At the tail of a ball screw axis this part holds the second screw bearing, and it is also the carriage's end stop.

Measured from the bed's end face (x = 0, outward positive), the host surface (z = 0) and the centre plane:

- Bearing 22 x 7 mm, axis z 41, inner face flush with x = 0, put in from the inside. Its outer ring bears from 19 mm outward; the inner ring, 12.5 mm, must turn freely.
- Bed end: M4 threads at y ±16.5, z 9.5; dowels 3 mm at y ±17.5, z 3.5, standing 3 mm out.
- The payload's underside passes at z 56.
- Springs push the bearing outward with 300 N all the time.
- Motor stall: 1,270 N through the bearing, or 1,570 N in all when the carriage strikes; both outward at z 41.
- It comes off for service and must return to the same place.
- 1,200 a year.

The plate is a lever: it is held at z = 9.5 and pushed at z = 41. At the screw holes the counterbores leave 27 mm of full thickness, so 8 mm of 6061-T6 sees 1,570 × 31.5 / (27 × 8² / 6) = 172 MPa. Yield is 276, so a stall leaves no bend.

The bearing seat is 7 mm deep, which leaves a 1 mm shoulder round a 14 mm hole. That hole clears the inner ring. The shoulder bends at 1,270 × 0.9 / (π × 22 × 1² / 6) = 99 MPa.

It is milled from flat bar. Seat and dowel holes share one set-up, since together they place the screw. One dowel hole is lengthened by 0.8 mm and only stops rotation, so the plate goes back where it was.

The top is at z = 55, 1 mm under a passing payload. The counterbores are 4.3 mm deep, so the 4 mm screw heads lie below the face.

The model, in build123d:

```python
"""End plate."""

from build123d import *

AXIS_Z = 41
EDGE = 0.4                              # chamfer of milled edges
LEAD_IN = 0.4                           # chamfer of seats and bores
MOUTH = 0.3                             # chamfer of small holes
BREAK = 0.15                            # where a full chamfer would leave no land
CLEARANCE = {2.5: 2.7, 3: 3.4, 4: 4.5}
COUNTERBORE = {2.5: 5, 3: 6, 4: 7.5}
BASE_W = 42
END_SCREW_Y, END_SCREW_Z = 16.5, 9.5
DOWEL_D, DOWEL_L = 3, 8                 # ISO 2338; two locate the plate
DOWEL_Y, DOWEL_Z, DOWEL_IN = 17.5, 3.5, 5
DOWEL_HOLE_D = DOWEL_D + 0.02           # sliding, in the plate
DOWEL_OUT = DOWEL_L - DOWEL_IN + 1      # depth of the sliding hole
DOWEL_SLOT = 0.8                        # a plate's second hole is so much longer, and only clocks it
DOWEL_DRILL, DOWEL_RUN_OUT = 2.8, 0.5   # the drilled hole below a reamed one
END_SCREWS = [(side * END_SCREW_Y, END_SCREW_Z) for side in (-1, 1)]
DOWELS = [(side * DOWEL_Y, DOWEL_Z) for side in (-1, 1)]
DOWEL_SLOT_ENDS = [(DOWEL_Y + way * DOWEL_SLOT / 2, DOWEL_Z) for way in (-1, 1)]
BEARING_D, BEARING_W = 22, 7
SEAT_D = BEARING_D + 0.01               # H7: the springs keep the outer rings on their shoulders
PLATE_T = 8
PLATE_FOOT_R = 1
PLATE_LIFT = 0.2                        # the plates stay clear of the host
PLATE_SINK = 4.3
END_PLATE_H, END_PLATE_R, END_PLATE_BORE = 55, 1.5, 14          # a wide payload passes over it


def facing(direction, *points):
    """Places on a face that looks along direction."""
    return [Plane(origin=point, z_dir=direction).location for point in points]


def chamfered_hole(d, depth, size=MOUTH):
    Hole(d / 2, depth)
    Cone(d / 2, d / 2 + size, size, align=(Align.CENTER, Align.CENTER, Align.MAX), mode=Mode.SUBTRACT)


def dowel_hole(d, depth):
    """A blind reamed hole with its drilled end below."""
    chamfered_hole(d, depth)
    Hole(DOWEL_DRILL / 2, depth + DOWEL_RUN_OUT)


def screw_hole(d, sink, depth, size=MOUTH):
    """A clearance hole with a counterbore for a cap screw."""
    chamfered_hole(COUNTERBORE[d], sink, size)
    Hole(CLEARANCE[d] / 2, depth)


def plate_outline(width, height, top_radius):
    with BuildSketch(Plane.YZ) as outline:
        with Locations((0, PLATE_LIFT)):
            Rectangle(width, height - PLATE_LIFT, align=(Align.CENTER, Align.MIN))
        fillet(outline.vertices().group_by(Axis.Y)[-1], top_radius)
        fillet(outline.vertices().group_by(Axis.Y)[0], PLATE_FOOT_R)
    return outline.sketch


def dowel_slot(width):
    with BuildSketch(Plane.YZ) as slot:
        SlotCenterPoint(DOWELS[1], DOWEL_SLOT_ENDS[1], width)
    return slot.sketch


def base_fixing(way):
    """Screw and dowel holes of a plate that lies on the base's end, its outer face looking along way."""
    with Locations(*facing((way, 0, 0), *[(way * PLATE_T, y, z) for y, z in END_SCREWS])):
        screw_hole(4, PLATE_SINK, PLATE_T, BREAK)
    with Locations(*facing((-way, 0, 0), (0, *DOWELS[0]))):
        dowel_hole(DOWEL_HOLE_D, DOWEL_OUT)
    extrude(dowel_slot(DOWEL_HOLE_D), amount=way * DOWEL_OUT, mode=Mode.SUBTRACT)
    loft([dowel_slot(DOWEL_HOLE_D + 2 * MOUTH), Pos(way * MOUTH, 0, 0) * dowel_slot(DOWEL_HOLE_D)], ruled=True, mode=Mode.SUBTRACT)


with BuildPart() as plate:
    extrude(plate_outline(BASE_W, END_PLATE_H, END_PLATE_R), amount=PLATE_T)
    chamfer([e for face in plate.faces().filter_by(Axis.X) for e in face.edges()], EDGE)
    with Locations(*facing((-1, 0, 0), (0, 0, AXIS_Z))):
        chamfered_hole(SEAT_D, BEARING_W, LEAD_IN)
    with Locations(*facing((1, 0, 0), (PLATE_T, 0, AXIS_Z))):
        chamfered_hole(END_PLATE_BORE, PLATE_T)
    base_fixing(1)

result = plate.part
```
